A rubber safety edge runs across the front of a patrol robot and stops it on touch. This part holds the edge to the bumper.

- Bumper: a flat face 546 mm long and 44 mm high. It has M4 threads 83 and 249 mm to each side of the middle, all on one line 6 mm below mid-height.
- The edge's lead enters the bumper on that line, 40 mm left of the middle, through a 12 mm hole.
- Edge: 28 mm high and as long as the bumper. On its back is a neck 18 mm high and 1.5 mm long. Behind the neck a barb, 21 mm high at its widest, narrows to 17 mm over 3 mm.
- A worn edge must be changed without taking this part off.
- The edge is squeezed with up to 610 N.
- Rain, grit and winter salt.
- 200 a year.

The edge has one section along 546 mm, and so does its holder: an extruded C in 6063-T6, which stands salt well, sawn to length.

The C is 28 mm high, like the rubber, and 9 mm deep. Its mouth is 18 mm high and its lips 1.5 mm thick, to match the neck. The 21 mm barb is pressed in and catches behind the lips, so a worn edge pulls out and a new one clips in.

The room inside is 5.5 mm deep. The barb takes 3 mm and leaves 2.5 mm over the floor, enough for M4 button heads 2.2 mm high. So the screws sit under the rubber, in four 4.5 mm holes. A fifth hole, 16 mm across, passes the lead to the bumper's 12 mm hole, with 2 mm to spare all round. The back and the outer walls are 2 mm thick. The squeeze bears on the lips, which reach 3 mm in from the outer walls, and goes through those walls into the bumper. If a post 50 mm wide takes all 610 N, half on each lip and right at its tip, the lip bends at 305 × 3 / (50 × 1.5² / 6) = 49 MPa. 6063-T6 yields at 170 MPa or more, so the lips hold.

CAD program (build123d, mm):

```python
"""Edge rail. The origin is the middle of its back, on the line of the threads, 6 below the bumper's mid-height; -Y points forward and +X to the robot's left."""

from build123d import *

UP = (0, 0, 1)
LEFT = (1, 0, 0)
FORE = (0, -1, 0)
ADD = Mode.ADD
CUT = Mode.SUBTRACT
CLEAR = {2: 2.4, 2.5: 2.9, 3: 3.4, 4: 4.5, 5: 5.5, 6: 6.6, 8: 9, 10: 11}  # ISO 273 medium
BUMPER_L = 546
BUMPER_BOX = (19.05, 44.45)
EDGE_X = 40
LEAD_HOLE = 12
EDGE_DROP = 6
EDGE_RAIL = [(0, 14), (-9, 14), (-9, 9), (-7.5, 9), (-7.5, 12), (-2, 12)]


def spot(point, way=UP, x=None):
    """A place whose z axis points the given way."""
    return Location(Plane(origin=point, z_dir=way, x_dir=x))


def within(frames, places):
    return [f * p for f in (frames if isinstance(frames, list) else [frames]) for p in places]


def raised(places, by):
    return [p * Pos(0, 0, by) for p in places]


def seen_from(frame, places):
    return within(frame.inverse(), places)


HOME = Location()
EDGE = Pos(0, -BUMPER_BOX[0] / 2, -EDGE_DROP)
EDGE_LEAD, *EDGE_SCREWS = (EDGE * spot((x, 0, 0), FORE, LEFT) for x in (EDGE_X, -249, -83, 83, 249))


def outline(points):
    """A sketch through (x, y) or (x, y, corner radius)."""
    with BuildSketch() as sketch:
        Polygon(*[p[:2] for p in points], align=None)
        for x, y, r in (p for p in points if len(p) > 2 and p[2]):
            fillet(sketch.vertices().sort_by_distance((x, y, 0))[0], r)
    return sketch.sketch


def prism(shape, z0, z1, mode=ADD, on=Plane.XY):
    sketch = outline(shape) if isinstance(shape, list) else shape
    extrude(on.offset(z0) * sketch, z1 - z0, dir=on.z_dir, mode=mode)


def disc(d, z0, z1, mode=ADD, at=(HOME,)):
    with Locations(*raised(at, (z0 + z1) / 2)):
        Cylinder(d / 2, abs(z1 - z0), mode=mode)


def drill(places, d, depth):
    disc(d, -depth, 0, CUT, places)


def clear(places, m, depth):
    drill(places, CLEAR[m], depth)


def both_halves(half):
    return half + [(q[0], -q[1], *q[2:]) for q in half[::-1]]


back = -EDGE_RAIL[-1][0]
with BuildPart() as p:
    prism(both_halves(EDGE_RAIL), -BUMPER_L / 2, BUMPER_L / 2, on=Plane.YZ)
    clear(raised(seen_from(EDGE, EDGE_SCREWS), back), 4, back)
    drill(raised(seen_from(EDGE, [EDGE_LEAD]), back), LEAD_HOLE + 4, back)

result = p.part
```
